- Encloses 61 x 43 mm of a modem's board, where a transmitter (5 to 85 MHz) and a receiver (to 1218 MHz) work side by side.
- Datum: middle of that area, on the board's upper face; x right, y rear, z up (mm).
- Board: 1.6 thick, plated holes of 1.5. At x=±30.8: y=0/±14. At y=−21.8: x=0/±14/±28. At y=21.8: x=0/14/28.
- Two crossed inner walls, 0.4 thick and 17.6 high, with 3 mm wide tabs on top at x=±15.5 and y=±11.
- Coax port: body 11.8 wide and 11.8 high, standing on the board at x=−18, passes through the rear side and is soldered to it.
- A removable lid grips by conical dimples at z=11: ends y=±5/±15; rear x=−26/−7/8/24; front x=26/7/−8/−24.
- Solder joints inside must be visible.
- 50,000 pieces yearly.

It has to be soldered to the board, to the inner walls and to the port, so I take DC01 steel, 0.4 mm, tin plated. A progressive die folds it as a pan upside down, 62 x 44 and 18 high, its roof lying on the 17.6 mm inner walls.

Four windows of 25 x 16 open the roof over the four rooms for inspection. The 4 mm rim and cross that remain hold the slots, 3.1 x 0.5, for the walls' tabs.

Fourteen legs, 1.2 wide and 2.6 long, pass the board and stand 1 mm out below for solder. The rear wall has none where the port comes through; its opening is 12.0 wide and 11.9 high, a close fit that solder can fill.

Sixteen holes of 1.8 mm round the walls take the lid's dimples.

CAD program (FreeCAD, mm):

```python
"""Shield frame."""

import FreeCAD as App
import Part
from FreeCAD import Vector

COAX_X = 0
CAN_AT, CAN, CAN_H, CAN_T, CAN_RIM = (18, 8), (62, 44), 18, 0.4, 4  # RF shield frame
LEG_W = 1.2
LEG_L = 2.6
END_LEGS = [(a * (CAN[0] - CAN_T) / 2, y) for a in (-1, 1) for y in (-14, 0, 14)]
SIDE_LEGS = [(x, b * (CAN[1] - CAN_T) / 2) for b, xs in ((-1, (-28, -14, 0, 14, 28)), (1, (0, 14, 28))) for x in xs]
FENCE_TAB = 3
FENCE_PLAY = 0.1
DIMPLE_HOLE = 1.8
DIMPLE_Z = CAN_H - 7
END_DIMPLES, SIDE_DIMPLES = (-15, -5, 5, 15), (-26, -7, 8, 24)
COAX_BODY = 11.8


def centred_box(length, width, h, x=0, y=0, z=0):
    """A box standing on z, centred on x, y."""
    return Part.makeBox(length, width, h, Vector(x - length / 2, y - width / 2, z))


def block(span, run, h, r):
    """A block on z = 0 with its two lower edges along y rounded."""
    box = centred_box(span, run, h)
    edges = [e for e in box.Edges if e.BoundBox.ZMax < 0.01 and e.BoundBox.XLength < 0.01]
    return box.makeFillet(r, edges)


def channel(span, run, h, t, r):
    """A sheet on z = 0 with two walls folded up, running along y."""
    return block(span, run, h, r + t).cut(block(span - 2 * t, run, h, r).translated(Vector(0, 0, t)))


def pan(length, width, h, t, r):
    """A sheet on z = 0 with four walls folded up; outside sizes."""
    ends = channel(length, width - 2 * (r + t), h, t, r)
    sides = channel(width, length - 2 * (r + t), h, t, r).rotated(Vector(0, 0, 0), Vector(0, 0, 1), 90)
    return ends.fuse(sides).removeSplitter()


frame = pan(*CAN, CAN_H, CAN_T, CAN_T)
frame = frame.rotated(Vector(0, 0, 0), Vector(1, 0, 0), 180).translated(Vector(0, 0, CAN_H))

# a window over each room, for inspection, and slots for the fences' tabs
room = [v / 2 - 1.5 * CAN_RIM for v in CAN]
sheet_z = CAN_H - CAN_T
windows = []
for a in (-1, 1):
    for b in (-1, 1):
        window = centred_box(*room, CAN_T, a * (room[0] + CAN_RIM) / 2, b * (room[1] + CAN_RIM) / 2, sheet_z)
        windows.append(window.makeFillet(1, [e for e in window.Edges if e.BoundBox.ZLength > CAN_T / 2]))
tab_slot = (FENCE_TAB + FENCE_PLAY, CAN_T + FENCE_PLAY)
long_slots = [centred_box(*tab_slot, CAN_T, x, 0, sheet_z) for x in (-CAN[0] / 4, CAN[0] / 4)]
cross_slots = [centred_box(*tab_slot[::-1], CAN_T, 0, y, sheet_z) for y in (-CAN[1] / 4, CAN[1] / 4)]
frame = frame.cut(windows + long_slots + cross_slots)

end_legs = [centred_box(CAN_T, LEG_W, LEG_L, x, y, -LEG_L) for x, y in END_LEGS]
side_legs = [centred_box(LEG_W, CAN_T, LEG_L, x, y, -LEG_L) for x, y in SIDE_LEGS]
frame = frame.fuse(end_legs + side_legs).removeSplitter()

# the F port's body is soldered into this opening
opening = centred_box(COAX_BODY + 0.2, 4 * CAN_T, COAX_BODY + 0.1, COAX_X - CAN_AT[0], CAN[1] / 2)
frame = frame.cut(opening)

end_dimples = [
    Part.makeCylinder(DIMPLE_HOLE / 2, CAN[0], Vector(-CAN[0] / 2, y, DIMPLE_Z), Vector(1, 0, 0))
    for y in END_DIMPLES
]
rear_dimples = [
    Part.makeCylinder(DIMPLE_HOLE / 2, CAN[1] / 2, Vector(x, 0, DIMPLE_Z), Vector(0, 1, 0))
    for x in SIDE_DIMPLES
]
front_dimples = [d.rotated(Vector(0, 0, 0), Vector(0, 0, 1), 180) for d in rear_dimples]

result = frame.cut(end_dimples).cut(rear_dimples).cut(front_dimples).removeSplitter()
Part.show(result)
```
